The glass tray of a microwave oven is turned from below by a geared motor. This part joins the two.

- Datum: the shaft's axis and the motor's mounting face.
- Shaft: 7 mm, its tip at height 15, with a flat 2.0 from the axis over the last 10 mm. 0.3 N·m at 5 rpm. Round the shaft's foot, a collar 12 mm across stands 1.5 high on the motor's face.
- Cavity floor: a raised boss, 18 mm across its flat top, with a 12.5 mm hole. A plastic washer on it, with a 12 mm bore, has its top at 12.6.
- Tray: underside at 17.6. Three lugs stand 13 from the axis, their tips at 12.6. Each is a cone, 2.3 in radius at the tip and widening upward at 35° from the vertical, with the tip's edge rounded to a dome.
- The user drops the tray on at any angle. Other parts carry its weight.
- Spills must not run down the shaft.
- Microwaves, steam, up to 120 °C. Wanted: 200,000 a year.

The user does not line up the tray, so the lobes must guide it. Six lobes at 60° offer the three lugs a place every sixth of a turn. Their flanks slope at 35°, like the lugs', and meet in ridges only 0.8 mm wide, so a lug that lands on a flank slides down it. One that lands squarely on a ridge can stay there, because the ridge is flat and the lug's dome is almost level at its middle. All three lugs then stand on ridges, and the tray sits 4 mm too high and can rock. The lobes alone do not cure this: the oven's instructions must tell the user to turn the tray a little by hand until it drops. Each lobe is 6.4 mm wide at its foot, which leaves a lug 1 mm of play on each side.

The lobes are 4 mm high and end 1 mm below the tray, so the coupler takes no weight once the tray has dropped home. At 13 mm radius the motor's torque is 0.3 / 0.013 = 23 N, even if one lug takes it all.

The part is moulded in PPS-GF40, which stays stiff at 120 °C. The hub and lobes roof the floor's boss, and the bore stops 1.6 mm below the top, so a spill cannot reach the shaft from above. An 11.6 mm stem passes the floor and slips over the shaft with a D-shaped bore of 7.1 mm.

CAD program (CadQuery, mm):

```python
"""Coupler."""

import cadquery as cq

THIN = 0.6
DRAFT = 0.6
WELL_Z = 42
BOSS_Z = 52.5
STUD_FLANGE = 1
ROLLER_D = 16
TRAY_Z = WELL_Z + ROLLER_D
COUPLER_Z = BOSS_Z + 0.5
HUB_R = 9.7
LOBE_W = 6.4
FLANK = 35
MOTOR_Z = WELL_Z - THIN - STUD_FLANGE


def pin(d, root, tip):
    """A drafted round from its root to its tip along z."""
    return (
        cq.Workplane("XY")
        .workplane(offset=root)
        .circle(d / 2)
        .extrude(tip - root, taper=DRAFT)
    )


low, high = COUPLER_Z - MOTOR_Z, TRAY_Z - 1 - COUPLER_Z
hub = (
    cq.Workplane("XY")
    .workplane(offset=low)
    .circle(HUB_R)  # centres the tray, and roofs the floor's boss
    .extrude(high, taper=FLANK)
)
lobes = (
    cq.Workplane("XY")
    .workplane(offset=low)
    .polarArray(HUB_R + 3, 0, 360, 6)
    .slot2D(17, LOBE_W)
    .extrude(high, taper=FLANK)
)
# slips onto the 7 mm shaft and its flat
bore = (
    cq.Workplane("XY")
    .circle(3.55)
    .extrude(15)
    .cut(
        cq.Workplane("XY", origin=(0, 2.05, 0))
        .box(8, 8, 15, centered=(True, False, False))
    )
)
coupler = (
    hub.union(lobes)
    .union(pin(11.6, low, 2.1))
    .cut(pin(7.4, 0, 7.5))
    .cut(bore)
)

result = coupler
```
